Where a pool floor breaks into a slope, the belly of our cleaning robot would scrape on the crest. Two small rollers on its centreline, 33 mm ahead of and behind its middle, have to take the contact instead.

Each roller's axis lies across the robot, in the upper face of its 3 mm plastic floor. The slot through that floor is 23 mm long and 6.4 mm wide. Beside it, round seats of 4.4 mm diameter lie along the axis. Their lower half, in the floor, ends 7 mm each side of the middle, and from there to 12 mm the floor is open. Their upper half is in a hood glued on above, and is closed at 9.5 mm. Round the roller the hood leaves 11 mm of radius, and a width that narrows from 6.6 mm at the floor to 6 mm at the roller's top. The roller should stand at least 5 mm below the floor's underside, yet stay 2 mm clear of the pool's floor, which is 13 mm below the axis.

Worst case is the robot set down full of water on the pool's edge: 90 N on one roller. It turns only on contact, wet, in chlorinated and gritty water. 100,000 a year.

The roller and its two stubs are one acetal moulding: it runs wet in plastic seats without grease, and there is no pin to rust or lose.

At 19 mm across it stands 9.5 − 3 = 6.5 mm below the underside and stays 13 − 9.5 = 3.5 mm off the pool's floor. In the hood 1.5 mm remain for grit. The rim is 5 mm wide, with 0.7 mm free each side in the slot and 0.5 mm at the top of the hood, and its edges are bevelled. Inside it a 2.4 mm web avoids a thick, sinking section.

The 4 mm stubs reach 9 mm each way and have 0.4 mm of play in their seats. With 90 N on the rim, each takes 45 N about 5 mm from the web: 225 N·mm on 6.3 mm³ gives 36 MPa, a little over half of acetal's yield strength. But where a stub meets the web, a corner drawn sharp would keep only the 0.1 mm radius that a mould leaves there. The peak would be about 2.6 times as high, 94 MPa, which is above yield, and the stub might crack in time. So this corner has a 0.5 mm radius: the factor falls to about 1.65 and the peak to 59 MPa, about nine tenths of yield. The radius ends 1.7 mm from the middle and stays clear of the seats, which begin at 3.2 mm.

Both halves are alike, so the mould parts in the middle plane.

CAD program (FreeCAD, mm):

```python
"""Guard roller. Its own z is its axis, which lies across the robot; the origin is in its middle."""

import FreeCAD as App
import Part
from FreeCAD import Vector

ROLLER_D = 19
ROLLER_W = 5
ROLLER_STUB_D = 4
ROLLER_STUB_Y = 9

r, w, stub = ROLLER_D / 2, ROLLER_W / 2, ROLLER_STUB_D / 2
half = [(0, ROLLER_STUB_Y), (stub - 0.5, ROLLER_STUB_Y), (stub - 0.1, ROLLER_STUB_Y - 0.4), (stub, 1.2), (r - 2.6, 1.2), (r - 2.4, w), (r - 0.8, w), (r, 0.8)]
outline = half + [(u, -v) for u, v in reversed(half)]
section = Part.Face(Part.makePolygon([Vector(u, 0, v) for u, v in outline + outline[:1]]))
roller = section.revolve(Vector(0, 0, 0), Vector(0, 0, 1), 360)

# The stubs are most stressed where they meet the web
roots = [e for e in roller.Edges if isinstance(e.Curve, Part.Circle) and abs(e.Curve.Radius - stub) < 0.01]
roller = roller.makeFillet(0.5, roots)

result = roller
Part.show(result)
```
